This gear turns the drive screw of a prosthetic finger. 1,200 are needed a year, four for each hand.
- It is driven by a stainless pinion with 18 teeth, module 0.5, 20° pressure angle and 3 mm width. The pinion's axis is parallel, 10 mm away.
- The screw should turn slower than the pinion, in the ratio 18 to 22.
- The screw's seat is 3.17 mm in diameter with two flats 2.57 mm apart, and 2.2 mm long below a 3.95 mm shoulder.
- An M2.5 nut below clamps the gear upward. Above it lies a bearing washer, 4 mm bore and 8.8 mm outside, which the gear must carry with up to 380 N.
- The guard round it has a radius of 6.5 mm, and its floor is 3.9 mm below the washer.
- Torque 0.05 N m, about 2,000 rpm, greased, heard by the wearer.

Ratio and centre distance together ask for 22 teeth of module 0.5. The pitch diameter is 11 mm and the tip diameter 12 mm, 0.5 mm clear of the guard.

The load is light: 0.05 N m at 5.5 mm radius is 9 N on the teeth, roughly 18 MPa at their roots. Brass C360 is enough for that. It hobs cleanly, and runs well against stainless, where a second stainless gear would tend to gall.

The width is 3 mm, to match the pinion. That is longer than the 2.2 mm seat, so the nut bears on the gear and clamps it. The root diameter of 9.75 mm backs the whole 8.8 mm bearing washer.

The bore is 3.2 mm with flats 2.6 mm apart, a 0.03 mm slip fit, and the flats are chamfered at the top, where the screw enters. The teeth are thinned by 0.05 mm for backlash.

The model, in CadQuery:

```python
"""Screw wheel."""

import math
import cadquery as cq

LEAD_IN = 0.3
MODULE = 0.5
WHEEL_TEETH = 22
GEAR_WIDTH = 3
BACKLASH = 0.05
WHEEL_BORE = 3.2
WHEEL_FLATS = 2.6


def spur_gear(teeth):
    """Involute teeth of 20 degrees, one of them on +x."""
    pitch, pressure = MODULE * teeth / 2, math.radians(20)
    base, root, tip = pitch * math.cos(pressure), pitch - 1.25 * MODULE, pitch + MODULE
    involute = lambda r: math.tan(a := math.acos(min(base / r, 1))) - a
    half = lambda r: (math.pi * MODULE / 2 - BACKLASH) / (2 * pitch) + involute(pitch) - involute(r)
    at = lambda r, a: (r * math.cos(a), r * math.sin(a))
    middle, step = (base + tip) / 2, math.tau / teeth
    gear = cq.Workplane("XY").moveTo(*at(root, -half(base)))
    for k in range(teeth):
        a = k * step
        if k:
            gear = gear.lineTo(*at(root, a - half(base)))
        gear = (
            gear.lineTo(*at(base, a - half(base)))
            .threePointArc(at(middle, a - half(middle)), at(tip, a - half(tip)))
            .threePointArc(at(tip, a), at(tip, a + half(tip)))
            .threePointArc(at(middle, a + half(middle)), at(base, a + half(base)))
            .lineTo(*at(root, a + half(base)))
        )
    return gear.close().extrude(-GEAR_WIDTH)


def flatted(d, across):
    """The section of a shaft at its two flats."""
    x, y = math.sqrt(d**2 - across**2) / 2, across / 2
    return (
        cq.Workplane("XY")
        .moveTo(-x, -y)
        .lineTo(x, -y)
        .threePointArc((d / 2, 0), (x, y))
        .lineTo(-x, y)
        .threePointArc((-d / 2, 0), (-x, -y))
        .close()
    )


sink = WHEEL_FLATS / 2 + LEAD_IN
countersink = cq.Solid.makeCone(sink, 0, sink, dir=cq.Vector(0, 0, -1))

result = (
    spur_gear(WHEEL_TEETH)
    .cut(flatted(WHEEL_BORE, WHEEL_FLATS).extrude(GEAR_WIDTH, both=True))
    .cut(cq.Workplane(obj=countersink))
)
```
